A robot's spring balancer swings on three pivots, and one design of pin must serve them all, 900 a year. Measured inward from the casting's outer face, two pivots have a 50 mm ear with a 45 mm bore, a 1 mm gap, and then a 30 mm long PTFE-lined bush for a 45 mm shaft, with 23.5 kN on each; the third has two 18 mm cheeks, 44 mm apart, round a 28 mm wide spherical bearing of 45 mm bore that carries 47 kN. The outer faces are about 100 mm across, the pins must neither turn nor creep out, and a fitter has to be able to push them in by hand.

Both joints are almost equally deep: 50 + 1 + 30 = 81 mm at the ears and 18 + 44 + 18 = 80 mm at the cheeks. A shank of 80 mm fits both and covers 29 mm of the bush.

The shank is 44.97 mm, so it slides into the 45 mm bores by hand. Between the cheeks it bends most: 23.5 kN × 24 mm = 564 N m, or 63 MPa. In the bush the pressure is 23.5 kN / (45 × 29) = 18 MPa.

Strength is ample; wear decides the material. I turn the pin from 42CrMo4, harden its surface by induction and grind it, because the bush's lining runs on it.

A head of 80 × 6 mm lies on the casting. Two M6 screws on a 64 mm circle keep the pin from turning and from creeping out. The 1 mm chamfer at the tip leads it in.

The part in build123d (millimetres):

```python
"""Pivot pin."""

import math
from typing import NamedTuple
from build123d import *

PILOT_PLAY = 0.03
RAMP = 20
PITCH = {3: 0.5, 5: 0.8, 6: 1, 8: 1.25, 10: 1.5, 12: 1.75, 16: 2, 20: 2.5, 24: 3, 30: 3.5}
CLEARANCE = {3: 3.2, 5: 5.5, 6: 6.6, 8: 9, 10: 11, 12: 13.5, 16: 17.5, 20: 22, 24: 26}
LUG_GAP = 44
LUG = 18
EYE_BEARING = (45, 85, 28)
PIN_D, PIN_HEAD, PIN_CIRCLE = EYE_BEARING[0], 6, 64


def up(z):
    return Pos(0, 0, z)


def polar(radius, angle):
    return radius * math.cos(math.radians(angle)), radius * math.sin(math.radians(angle))


def outline(*corners, on=Plane.XZ):
    """A closed sketch through corners; a third number rounds that corner."""
    with BuildSketch(on) as sketch:
        with BuildLine():
            Polyline([c[:2] for c in corners], close=True)
        make_face()
        for c in corners:
            if len(c) > 2:
                fillet(sketch.vertices().sort_by_distance((*c[:2], 0))[0], c[2])
    return sketch.sketch


def spun(*corners, at=Location(), mode=Mode.ADD):
    """Revolves an outline of (radius, height) about the z axis of a place."""
    revolve(outline(*corners, on=Plane(at * Plane.XZ.location)), Axis(at.position, Plane(at).z_dir), mode=mode)


def around(circle, angles, at=Location()):
    return [at * Pos(*polar(circle / 2, a)) for a in angles]


class Holes(NamedTuple):
    """Holes of one size; z points out of the metal. A thread has its major diameter, over the core hole."""
    places: list
    d: float
    depth: float
    thread: float = 0
    reamed: bool = False
    fine: float = 0

    @property
    def core(self):
        return {8: 6.8, 12: 10.2}.get(self.d, self.d - (self.fine or PITCH[self.d])) if self.thread else self.d - 0.2 * self.reamed - 0.3 * (self.reamed and self.d > 13)

    @property
    def drilled(self):
        return self.depth + 0.5 * self.reamed

    def cut(self):
        r, wide = self.core / 2, self.thread or self.depth * self.reamed
        mouth = [(self.d / 2, 0), (self.d / 2, -wide), (r, -wide)] if wide else [(r, 0)]
        with BuildPart(mode=Mode.PRIVATE) as hole:
            spun((0, 0), *mouth, (r, -self.drilled), (0, -self.drilled - 0.6 * r))
        return [place * hole.part for place in self.places]


def machine(*features):
    for feature in features:
        add(feature.cut(), mode=Mode.SUBTRACT)


class Turned(NamedTuple):
    """Steps (diameter, end) along z from start, outside and inside; all outer corners are chamfered. ramps: depths of long lead-ins outside, by (step, its neighbour)."""
    start: float
    outside: list
    inside: list = ()
    edge: float = 0.5
    ramps: dict = {}

    def corner(self, steps, way, k, j):
        """Depth and length of a step's chamfer toward its neighbour."""
        if way > 0 and (k, j) in self.ramps:
            return self.ramps[k, j], self.ramps[k, j] / math.tan(math.radians(RAMP))
        size = min(self.edge, way * (steps[k][0] - steps[j][0]) / 2) if 0 <= j < len(steps) else self.edge
        return size, size

    def side(self, steps, way):
        points, z = [], self.start
        for k, (d, end) in enumerate(steps):
            (before, rise), (after, fall) = (self.corner(steps, way, k, j) for j in (k - 1, k + 1))
            points += [(d / 2 - way * before, z), (d / 2, z + rise)] if before > 0 else [(d / 2, z)]
            points += [(d / 2, end - fall), (d / 2 - way * after, end)] if after > 0 else [(d / 2, end)]
            z = end
        return [p for p, q in zip(points, [None, *points]) if q is None or math.dist(p, q) > 1e-6]

    def profile(self):
        inner = self.side(self.inside, -1) or [(0, self.start), (0, self.outside[-1][1])]
        return outline(*self.side(self.outside, 1), *inner[::-1])


def turned_piece(shape, *holes):
    with BuildPart() as piece:
        revolve(shape.profile())
        machine(*holes)
    return piece.part


PIVOT_PIN = Turned(-LUG_GAP - 2 * LUG, [(PIN_D - PILOT_PLAY, 0), (PIN_CIRCLE + 16, PIN_HEAD)], edge=1)
PIN_HOLES = [Holes(around(PIN_CIRCLE, (0, 180), up(PIN_HEAD)), CLEARANCE[6], PIN_HEAD + 1)]

result = turned_piece(PIVOT_PIN, *PIN_HOLES)
```
